In an air gripper, this part turns the piston's 10 mm vertical stroke into an equal radial stroke of a jaw. The datum is the axis of its fixed pivot pin, 6.35 mm in diameter.

- Piston rod: a ring groove 8 mm high with its floor 16 mm inward of the pivot; it moves from 5 mm below the pivot to 5 mm above
- Jaw: a socket 8 mm wide with its ceiling 15.7 mm above the pivot; it moves from 5 mm inward to 5 mm outward
- Room: 8.4 mm along the pin; below the pivot 7 mm, and 9.5 mm from 3.7 mm inward
- Force at each end: 1,210 N at 8 bar, or 3,630 N if one jaw takes the whole thrust
- Greased, 5 to 60 °C
- Quantity: 1,500 a year

Equal strokes need equal arms at a right angle. At 13 mm each, a swing of 22.6° to either side gives the 5 mm, and the ratio stays at one throughout.

The tips are 7.9 mm round, so they roll and slide in their 8 mm seats with 0.1 mm of play. Their ends are cut to a 15.3 mm radius about the pivot, which clears the groove's floor by 0.7 mm and the socket's ceiling by 0.4 mm.

The part is 8 mm thick. Radii of 5.5 mm blend the arms into a 12 mm hub, and the waist is 5.2 mm at its narrowest. Bending there reaches about 190 MPa at the normal load and 560 MPa if one lever takes everything. That calls for 42CrMo4, milled and hardened through. The 6.37 mm bore is ground after hardening and runs on the pin without a bush.

The model, in build123d:

```python
"""Lever."""

from math import cos, radians, sin, sqrt
from build123d import *

EDGE = 0.3
ARM = 13
TIP_D = 7.9
LEVER_REACH = 15.3
HUB_D, WAIST_R, LEVER_W = 12, 5.5, 8
PIN_D = 6.35
LEVER_BORE_D = PIN_D + 0.02


def polar(radius, angle):
    return radius * cos(radians(angle)), radius * sin(radians(angle))


def lever_outline():
    """Two equal arms along +X and +Y; each waist is tangent to a tip, and to the hub or the other tip."""
    hub, tip = HUB_D / 2, TIP_D / 2

    def crossing(from_pivot, from_tip):
        x = (from_pivot**2 - from_tip**2 + ARM**2) / (2 * ARM)
        return Vector(x, sqrt(from_pivot**2 - x**2))

    def below(p):
        return Vector(p.X, -p.Y)

    def swapped(p):
        return Vector(p.Y, p.X)

    centre = Vector(ARM, 0)
    back = below(crossing(hub + WAIST_R, tip + WAIST_R))
    crook = Vector(1, 1) * (ARM + sqrt(2 * (tip + WAIST_R) ** 2 - ARM**2)) / 2
    end = crossing(LEVER_REACH, tip)
    arm = [back.normalized() * hub, centre + (back - centre).normalized() * tip, below(end), end,
           centre + (crook - centre).normalized() * tip]
    points = arm + [swapped(p) for p in reversed(arm)]
    radii = [WAIST_R, -tip, -LEVER_REACH, -tip]
    with BuildSketch(mode=Mode.PRIVATE) as outline:
        with BuildLine():
            for a, b, radius in zip(points, points[1:], [*radii, WAIST_R, *reversed(radii)]):
                RadiusArc(a, b, radius)
            ThreePointArc(points[-1], polar(hub, 225), points[0])
        make_face()
    return outline.sketch


with BuildPart() as lever:
    extrude(lever_outline(), amount=LEVER_W / 2, both=True)
    Hole(LEVER_BORE_D / 2)
    chamfer(lever.edges().filter_by(GeomType.CIRCLE).filter_by(lambda e: abs(e.radius - LEVER_BORE_D / 2) < 0.01), EDGE)

result = lever.part
```
